We need the piece between a figure's shoulders and its hollow head. It carries the head and also holds both arm wires down in the shoulder block.

Datum: the plane of the block's three screw bosses, on the spine's axis; x right, y back, z up.
- Bosses for 2.2 mm screws: (±17, -9) and (0, 20).
- Spine: a 10 mm tube straight through.
- Arm wires, 4 mm, come up out of the block at (±20, 10) and bend outward; from x = ±26 they lie along x, their tops at z = 0. Each pushes up with as much as 75 N near x = ±26. A 2 mm hoop wire also ends under you: it comes up at (±11, 20) and bends backward, its top at z = 0 from y = 24.5.
- The block's forks rise to z = 1 outside a radius of 30.
- Head: its neck is 62 mm outside, bored to 60 mm for 16 mm, with its rim at z = 8. Two 2.2 mm screws enter from behind at z = 12 and 18.
- Leads: an 11 x 5.5 mm slot at (9.5, 12) must stay open.

A gearbox starts at z = 25. 20,000 a year, indoors.

One cup-shaped moulding does both jobs. Its 2 mm floor lies on the bosses and covers the wires' inner ends, so the three screws take the arms' 150 N. The floor's radius is 29.2 mm, inside the forks.

ABS is stiff enough for a thin floor and holds tapping screws. The wall is 1.6 mm near the top and grows to 1.9 mm at the flange.

The plug is 59 mm across in a 60 mm bore, so the head drops on easily. Three pads, each 0.25 mm proud, centre it. A flange 62 mm across sits 0.15 mm below the neck's rim and covers the joint.

The nape screws need more depth than the wall offers, so a 4.4 mm thick rib stands behind it with two pilot holes. A sleeve 10 mm high, bored to 10.2 mm, steadies the plug on the spine.

The mould parts at the flange. Floor holes and lead slot draw along z; only the nape holes need side pins.

The model, in OpenSCAD:

```openscad
// Neck plug.

$fn = 192;

HEAD_WALL = 1;
NECK_D = 62;
NECK_Z = 720;
NECK_BORE = NECK_D - 2 * HEAD_WALL;
WALL = 1.6;
DRAFT = 1;
CORNER_R = WALL / 2;
PLAY = 0.2;
LAND = 2.5;  // the straight part of a moulded seat
SEAT_DRAFT = 0.8;  // the draft of the rest
SCREW_PILOT = 1.8;
SCREW_CLEAR = 2.4;
POLE_D = 10;
PLATE = 2;  // the floor
SLEEVE_D = 14;
CROSS_RIB = 4.4;
PLUG_Z = 712;
PLUG_TOP = 734;
PLUG_RIB_L = 6;
PLUG_SLEEVE = 10;
NECK_SCREW_ZS = [724, 730];  // at the nape
PLUG_GAP = 0.5;  // round the plug
PLUG_PAD = 0.25;
PLUG_PADS = [90, 210, 330];  // pads at these angles
RIM_GAP = 0.15;  // under the head's rim
FLANGE_Z = NECK_Z - RIM_GAP;
PLUG_SCREWS = [[-17, -9], [17, -9], [0, 20]];
CABLE_SLOT_AT = [9.5, 12];  // the connectors on the head's leads pass through, one by one
CABLE_SLOT = [11, 5.5];
PLUG_R = NECK_BORE / 2 - PLUG_GAP;

// The plug's origin is the top of its flange, under the head's rim.
floor = PLUG_Z - FLANGE_Z;
top = PLUG_TOP - FLANGE_Z;
eps = 0.01;

// An arc of radius r in the corner p, from the side that leaves it at angle a to the side at angle b.
function fillet(p, a, b, r, steps = 12) =
    let (c = p + r / sin((b - a) / 2) * [cos((a + b) / 2), sin((a + b) / 2)])
    [for (i = [0:steps])
        let (t = a - 90 + (b - a - 180) * i / steps)
        c + r * [cos(t), sin(t)]];

// A moulded bore along z: a lead-in, a drafted length, and a straight land of diameter d at the far end.
module seat(d, mouth, end, land = LAND, lead = 0.4) {
    wide = d / 2 + 0.03 + (end - mouth - land - lead) * tan(SEAT_DRAFT);
    rotate_extrude()
        polygon([
            [0, mouth - eps], [wide + lead, mouth - eps], [wide + lead, mouth],
            [wide, mouth + lead], [d / 2 + 0.03, end - land - 0.1],
            [d / 2, end - land], [d / 2, end + eps], [0, end + eps]
        ]);
}

// A rib from a to b that is t thick at its root z0.
module rib(a, b, t, z0, z1) {
    way = b - a;
    size = [norm(way), t];
    narrowing = 2 * (z1 - z0) * tan(DRAFT / 2);
    translate([a.x, a.y, z0 - eps])
        rotate(atan2(way.y, way.x))
            translate([size.x / 2, 0])
                linear_extrude(z1 - z0 + eps, scale = [1 - narrowing / size.x, 1 - narrowing / size.y])
                    square(size, center = true);
}

// The body with its flange; both roots of the flange are rounded, and the upper one stays inside the head's rim.
module plug_body() {
    rotate_extrude()
        polygon(concat(
            [[0, floor], [PLUG_R - 0.3, floor]],
            fillet([PLUG_R, -1.5], atan2(floor + 1.5, -0.3), 0, CORNER_R),
            [[NECK_D / 2, -1.5], [NECK_D / 2, 0]],
            fillet([PLUG_R, 0], 0, atan2(top - 0.5, -0.18), PLUG_GAP),
            [[PLUG_R - 0.18, top - 0.5], [PLUG_R - 0.7, top], [0, top]]
        ));
}

module plug_room() {
    r = PLUG_R - WALL - 0.15;
    z = floor + PLATE;
    rotate_extrude()
        polygon(concat(
            [[0, top + eps], [r, top + eps], [r, top]],
            fillet([r - (top - z) * tan(DRAFT / 2), z], 90 - DRAFT / 2, 180, PLATE / 2),
            [[0, z]]
        ));
}

module sleeve() {
    r = SLEEVE_D / 2;
    z = floor + PLATE;
    end = floor + PLUG_SLEEVE;
    rotate_extrude()
        polygon(concat(
            [[0, z - eps], [r + CORNER_R, z - eps]],
            fillet([r, z], 0, 90 + DRAFT, CORNER_R),
            [[r - (end - z) * tan(DRAFT), end], [0, end]]
        ));
}

module cable_slot() {
    r = 1;
    translate([CABLE_SLOT_AT.x, CABLE_SLOT_AT.y, floor - eps])
        linear_extrude(PLATE + 2 * eps)
            offset(r = r)
                square(CABLE_SLOT - [2 * r, 2 * r], center = true);
}

module neck_screw_hole(z) {
    translate([0, PLUG_R + 1, z - FLANGE_Z])
        rotate([90, 0, 0])
            cylinder(d = SCREW_PILOT, h = PLUG_RIB_L + 2);
}

difference() {
    union() {
        difference() {
            plug_body();
            plug_room();
        }
        sleeve();
        rib([0, PLUG_R - PLUG_RIB_L], [0, PLUG_R - 1], CROSS_RIB, floor + PLATE, top - 1);
        for (angle = PLUG_PADS)
            rotate(angle)
                rib([PLUG_R - 1, 0], [PLUG_R + PLUG_PAD, 0], CROSS_RIB + 1, 0, top - 1);
    }
    seat(POLE_D + PLAY, floor, floor + PLUG_SLEEVE);
    for (p = PLUG_SCREWS)
        translate([p.x, p.y, floor - eps])
            cylinder(d = SCREW_CLEAR, h = PLATE + 2 * eps);
    cable_slot();
    for (z = NECK_SCREW_ZS)
        neck_screw_hole(z);
}
```
